- Pivot on which a folding propeller blade turns, between two flat aluminium hub bars.
- An M5 bolt passes through the upper bar and the pivot and is threaded into the lower bar. It must be fully tight while the blade still turns by hand.
- The blade's eye has a 12.2 mm bore and is 12 mm high.
- The upper bar also rests on a post of the lower bar, 14.2 mm high, whose middle is 15 mm inward of the pivot's axis.
- Also on the pivot: two friction washers of 0.5 mm and one rubber washer of 1.5 mm, which should stay squeezed to about 80 % of its thickness.
- Pull from the blade: 2.3 kN at full speed, square to the axis.
- Rain, and folding before and after each flight.
- 2,400 a year.

The bolt has to be tight and the blade free, so this sleeve takes the bolt's clamping and, with the lower bar's post, sets the gap between the bars. Its length is the decision: 12 + 2 x 0.5 + 0.8 x 1.5 = 14.2 mm. That is the post's height too, and the two must stay equal, so that the upper bar seats on both. The rubber then presses the blade with the same force however hard the bolt is turned.

The outside is 12 mm, 0.2 mm smaller than the eye's bore. The bore is 5.1 mm, close on the M5 bolt, so the blade can hardly shift outward and upset the balance. On the eye's 12 mm height, 2.3 kN gives a bearing pressure of 2,300 / (12 x 12) = 16 MPa.

I turn it from 304 stainless, which doesn't rust against the blade in the rain. The ends are faced parallel, since the bars seat on them.

The model, in build123d:

```python
"""Blade bush."""

from build123d import *

SQUEEZED = 0.8  # what is left of a rubber seal's or cushion's thickness when fitted
SHIM_T = 0.5
BUSH_D = 12
ROOT_H = 12
CUSHION_T = 1.5
BAR_GAP = ROOT_H + 2 * SHIM_T + SQUEEZED * CUSHION_T
BLADE_BUSH = (BUSH_D, 5.1, BAR_GAP)
CUT = Mode.SUBTRACT


def ring(outside, bore, height):
    with BuildPart() as part:
        with BuildSketch():
            Circle(outside / 2)
            Circle(bore / 2, mode=CUT)
        extrude(amount=height)
    return part.part


result = ring(*BLADE_BUSH)
```
